Two flight-control boards need a case bottom that shields them from ignition noise, dust and drips under a vehicle's floor cover; one is made a year. From the centre of the tray's underside, four rubber mounts with M6 threads stand at x = ±124, y = ±45, the boards (100 x 80 mm, M3 screws on 90 x 70) are centred at x = ±60, four 6 mm cables enter from the front at x = ±30 and ±90, 20 mm up, and a thin folded lid is held by one M4 screw at each end, 38 mm up. The floor cover is 85 mm above the underside, and it ends at x = ±200.

Ignition noise calls for metal all round, and a single case for no tooling, so I fold it from one laser-cut blank of 5052-H32, which bends without cracking. At 2.28 mm the sheet is thick enough to hold pressed-in fasteners: eight 4.2 mm holes take standoffs for the boards, and a 5.4 mm hole in each end wall takes a clinch nut for the lid.

Metal alone isn't enough, though: the rubber mounts insulate the case, and a shield that floats can pass the noise on to the boards. So I join the case to the vehicle's electrical earth with a short braided strap, which leaves the mounts free to move. Its M6 ring lug goes between one mount and the tray's bare underside, so the tray needs no further hole.

The flat floor is 280 x 130 mm. That puts the mount screws beyond the boards' ends, where a key reaches them with the boards in place, and leaves room behind the front wall for the cable glands' nuts. The front wall has four 12.4 mm gland holes. Front and back walls are 50 mm high. The end walls are 2 mm lower, to clear the inside of the lid's bends.

Folding alone doesn't keep dust out at the four corners: where the bends meet, each has a hole about 4 mm across at its foot, and a slit of 0.35 mm runs up from there. I have them filled with neutral-cure silicone after folding, before the boards go in, and wiped flush outside, so that the lid's ends still slide over.

The model, in CadQuery:

```python
"""Controller tray."""

import math
import cadquery as cq

PAN_T = 2.28
PAN_RADIUS = 3
CLEAR = {3: 3.4, 4: 4.5, 5: 5.5, 6: 6.6, 8: 9, 10: 11, 12: 13, 16: 17, 20: 21}  # clearance holes
CLINCH_HOLE = 5.4
GLAND_HOLE = 12.4
CASE = (280, 130, 50)
CASE_FEET = [(x, y) for x in (-124, 124) for y in (-45, 45)]
BOARD_XS, SOCKET_XS, GLAND_Z = (-60, 60), (-30, 30), 20
GLAND_XS = [board + x for board in BOARD_XS for x in SOCKET_XS]
BOARD_HOLES = [(x, y) for x in (-45, 45) for y in (-35, 35)]


def flange(length, root, height, holes):
    """A flange bent up square along the edge y = -root, with holes (along, up, d)."""
    t, r = PAN_T, PAN_RADIUS
    relief = 1
    closing = r + 0.75  # how far it runs on at each end to close the corner
    s = math.sqrt(0.5)
    bend = (
        cq.Workplane("YZ", origin=(0, -root, 0))
        .moveTo(0, 0)
        .threePointArc((-(r + t) * s, (r + t) * (1 - s)), (-(r + t), r + t))
        .lineTo(-r, r + t)
        .threePointArc((-r * s, r + t - r * s), (0, t))
        .close()
        .extrude(length / 2 - relief, both=True)
    )
    upright = cq.Workplane("XY", origin=(0, -root - r - t / 2, r + t)).box(
        length - 2 * relief + 2 * closing, t, height - r - t, centered=(True, True, False)
    )
    body = bend.union(upright)
    for along, up, d in holes:
        body = body.cut(
            cq.Workplane("XZ", origin=(0, -root, 0)).center(along, up).circle(d / 2).extrude(r + 2 * t)
        )
    return body


LID_SCREW_Z, STANDOFFS = CASE[2] - 12, [(board + x, y) for board in BOARD_XS for x, y in BOARD_HOLES]
FLANGES = [  # (height over all, [(along, up, d), ...]), anticlockwise from the front
    (CASE[2], [(x, GLAND_Z, GLAND_HOLE) for x in GLAND_XS]),
    (CASE[2] - 2, [(0, LID_SCREW_Z, CLINCH_HOLE)]),
    (CASE[2], []),
    (CASE[2] - 2, [(0, LID_SCREW_Z, CLINCH_HOLE)]),
]

# its corners are filled with silicone
tray = cq.Workplane("XY").box(CASE[0], CASE[1], PAN_T, centered=(True, True, False))
for k, (height, holes) in enumerate(FLANGES):
    length, width = CASE[k % 2], CASE[(k + 1) % 2]
    tray = tray.union(flange(length, width / 2, height, holes).rotate((0, 0, 0), (0, 0, 1), 90 * k))

# one screw also clamps the earth strap's lug under the bare tray
tray = tray.cut(cq.Workplane("XY").pushPoints(CASE_FEET).circle(CLEAR[6] / 2).extrude(PAN_T))
tray = tray.cut(cq.Workplane("XY").pushPoints(STANDOFFS).circle(4.2 / 2).extrude(PAN_T))

result = tray
```
